At the foot of each leg of a ceiling vehicle, a flap swings under the wafer pod to catch it. This block carries the flap's upright shaft. Millimetres from the shaft's axis: x away from the leg, z up from a level 1 above the shaft's flange.

- Leg: face at x −21, M5 threads at y ±22, z 15 and 36.
- Ball bearings 12 × 28 × 8 at z 2 and 18, held by a circlip above.
- On the shaft, a clip at z 30 and a set screw at z 43 must be reached from the side.
- Gear motor's plate: underside z 54, M4 screws at x ±14, y ±22.
- A 6 mm stop pin at x 0, y 21 points down into the flap.
- Two sensors on the face y 28, M3 screws at x ±12, z 10.
- Loads: half a 10 kg pod, 49 N × 105 mm = 5.1 N m of tilt; 3 N m against the pin.
- 600 a year, the same for both legs.

One solid block, milled from aluminium 6061-T6, keeps bearings, stop, sensors and motor in line with each other. It measures 42 × 56 × 54 mm.

The caught pod tilts the shaft. With the bearings' middles 16 mm apart, each takes 5.1 / 0.016 = 320 N. Both sit in one bore, cut from above in a single setting down to a 2 mm lip, so they are in line. A groove over the upper one takes the circlip.

Above z 30 a slot, 32 mm wide, runs right through. It opens the clip and the set screw to tools from either side, and leaves two cheeks of 12 mm that carry the motor's plate. The leg closes one end of the slot to tools, so the clip and the set screw are fitted before the block is screwed to it.

The stop pin sees 3 / 0.021 = 143 N. Its hole is 8 mm deep and has 4 mm of metal toward the bore and as much toward the outer face. The block is symmetrical about the plane x = 0, so one piece fits both legs.

CAD program (build123d, mm):

```python
"""Drop guard block."""

from build123d import *

def grid(xs, ys):
    return [(x, y) for x in xs for y in ys]


def both(half, middle=0):
    return (middle - half, middle + half)


CLEAR = {2.5: 2.9, 3: 3.4, 4: 4.5, 5: 5.5, 6: 6.6}
PAN_HEAD = {3: (5.6, 2.4), 4: (8, 3.1)}  # across, high
BEARING = {"626": (6, 19, 6), "F688": (8, 16, 5), "6001": (12, 28, 8), "6002": (15, 32, 9), "6004": (20, 42, 12), "6200": (10, 30, 9)}
CIRCLIP = {28: (29.4, 1.3, 1.2), 30: (31.4, 1.3, 1.2), 42: (44.5, 1.85, 1.75)}  # DIN 472 by bore: groove, its width, ring's thickness
SEAT_PRESS = 0.02
MINIATURE_PRESS = 0.005  # a pressed ring of a bearing under 10 bore
PIN_PRESS = 0.02
SENSOR_L = 26
SENSOR_GAP = 1
LEG_DOWEL = 6
DROP_BLOCK = (42, 56, 54)
DROP_BEARINGS = (2, 18)
DROP_BLOCK_SCREWS = grid(both(22), (15, 36))
DROP_LID_SCREWS = grid(both(14), both(22))
DROP_FLANGE = 7
DROP_STOP_R = 21
DROP_STOP_DEEP = 8
DROP_SENSOR_X = 12
DROP_CLIP_Z, DROP_SENSOR_Z = 30, PAN_HEAD[4][1] - DROP_FLANGE + SENSOR_GAP + SENSOR_L / 2
UP = (0, 0, 1)
FAR = (0, 1, 0)
RIGHT = (1, 0, 0)
CENTRE = [(0, 0)]
CUT = Mode.SUBTRACT


def outline(points):
    """A sketch through corners (x, y) or (x, y, radius)."""
    with BuildSketch() as sketch:
        Polygon(*[p[:2] for p in points], align=None)
        for x, y, *radius in points:
            if radius:
                fillet(sketch.vertices().sort_by_distance((x, y, 0))[0], radius[0])
    return sketch.sketch


def rectangle(xs, ys, *radius):
    return [(xs[0], ys[0], *radius), (xs[1], ys[0], *radius), (xs[1], ys[1], *radius), (xs[0], ys[1], *radius)]


def push(sketch, span, axis="Z", mode=Mode.ADD):
    """Extrudes a sketch over a span. Its coordinates are y, z along X; x, z along Y; x, y along Z."""
    start, end = sorted(span)
    plane, way = {"X": (Plane.YZ.offset(start), RIGHT), "Y": (Plane.XZ.offset(-start), FAR), "Z": (Plane.XY.offset(start), UP)}[axis]
    extrude(plane * sketch, end - start, dir=way, mode=mode)


def prism(points, span, axis="Z", mode=Mode.ADD):
    push(outline(points), span, axis, mode)


def block(xs, ys, zs, radius=None, mode=Mode.ADD):
    prism(rectangle(xs, ys, *[radius] * bool(radius)), zs, mode=mode)


def rod(diameter, span, at=CENTRE, axis="Z", mode=Mode.ADD):
    with BuildSketch() as sketch:
        with Locations(*at):
            Circle(diameter / 2)
    push(sketch.sketch, span, axis, mode)


def holes(diameter, span, at=CENTRE, axis="Z"):
    rod(diameter, span, at, axis, CUT)


def bearing_seat(number):
    bore, outside, _ = BEARING[number]
    return outside - (SEAT_PRESS if bore >= 10 else MINIATURE_PRESS)


def bore_for_pair(number, levels, top):
    """One bore for two bearings and their spacer, between a lip and a circlip."""
    _, outside, width = BEARING[number]
    groove, wide, _ = CIRCLIP[outside]
    holes(outside - 4, (0, top))
    holes(bearing_seat(number), (levels[0], top))
    holes(groove, (levels[1] + width, levels[1] + width + wide))


deep, wide, high = DROP_BLOCK
with BuildPart() as part:
    block(both(deep / 2), both(wide / 2), (0, high))
    bore_for_pair("6001", DROP_BEARINGS, high)
    block(both(deep / 2), both(16), (DROP_CLIP_Z, high), mode=CUT)
    holes(3, both(8, wide / 2), grid(both(DROP_SENSOR_X), [DROP_SENSOR_Z]), "Y")
    holes(LEG_DOWEL - PIN_PRESS, (0, DROP_STOP_DEEP), [(0, DROP_STOP_R)])
    holes(CLEAR[5], both(deep / 2), DROP_BLOCK_SCREWS, "X")
    holes(4, (high - 10, high), DROP_LID_SCREWS)

result = part.part
```
